Needed: 3,000 rings a year that hold the output seal of a small splash-proof actuator and hide the screws of its bearing. Measured forwards from the shoulder of the fixed bearing ring, a boss of 38.45 mm stands 2 mm proud, twelve screw heads lie just below the shoulder on a 43 mm circle, and a rubber-rimmed lip seal, 46.5 mm outside and 2.8 mm wide, runs on a 33.5 mm spigot that turns at 60 rpm. The machine's 49 mm bore slides over the ring from the front, the tool leaves 5.5 mm of length ahead of the shoulder, and nothing but the seal's drag loads the ring.

The ring stays exposed to splashes and carries almost no load, so it is turned from stainless 303 tube and needs no coating.

It is 5 mm long and 48.5 mm across, which lets the machine's bore pass with 0.25 mm a side. The rear 2 mm close in to a 38.4 mm bore that presses on the boss with 0.05 mm of interference. This inward flange covers all twelve screw heads and needs no screws of its own.

The front 3 mm are bored to 46.5 mm for the seal, 0.2 mm deeper than the seal is wide, and leave a 1 mm wall. Both bores are turned in one holding, so that the lip runs true to the spigot. The price is that the ring has to be pulled off to reach the bearing's screws.

The model, in CadQuery:

```python
"""Seal holder. z runs rearwards along the axis: the front face lies at z = 3, the bearing ring's shoulder at z = 8."""

import math
import cadquery as cq

EDGE = 0.3  # lead-in chamfer
HOLDER_Z = 3  # face of the seal holder
SPIGOT_Z = 8  # shoulder of the fixed bearing ring, where the holder ends
RING_BOSS_D, RING_BOSS_Z = 38.4, 6  # carries the seal holder
HOLDER_D = 48.5
OUTPUT_SEAL_D = 46.5
HOLDER_SECTION = [
    (OUTPUT_SEAL_D, HOLDER_Z, EDGE), (HOLDER_D, HOLDER_Z, EDGE), (HOLDER_D, SPIGOT_Z, 0.2), (RING_BOSS_D, SPIGOT_Z, EDGE),
    (RING_BOSS_D, RING_BOSS_Z), (OUTPUT_SEAL_D, RING_BOSS_Z)]


def chamfered(corners):
    """The points of a closed turned section, with its chamfers worked out."""
    points = []
    for k, (d, z, *chamfer_size) in enumerate(corners):
        if not chamfer_size:
            points.append((d, z))
            continue
        for other_d, other_z, *_ in (corners[k - 1], corners[(k + 1) % len(corners)]):
            share = chamfer_size[0] / math.hypot((other_d - d) / 2, other_z - z)
            points.append((d + share * (other_d - d), z + share * (other_z - z)))
    return points


def half_section(corners):
    return cq.Workplane("XZ").polyline([(d / 2, z) for d, z in chamfered(corners)]).close()


holder = half_section(HOLDER_SECTION).revolve(360, (0, 0), (0, 1))

result = holder
```
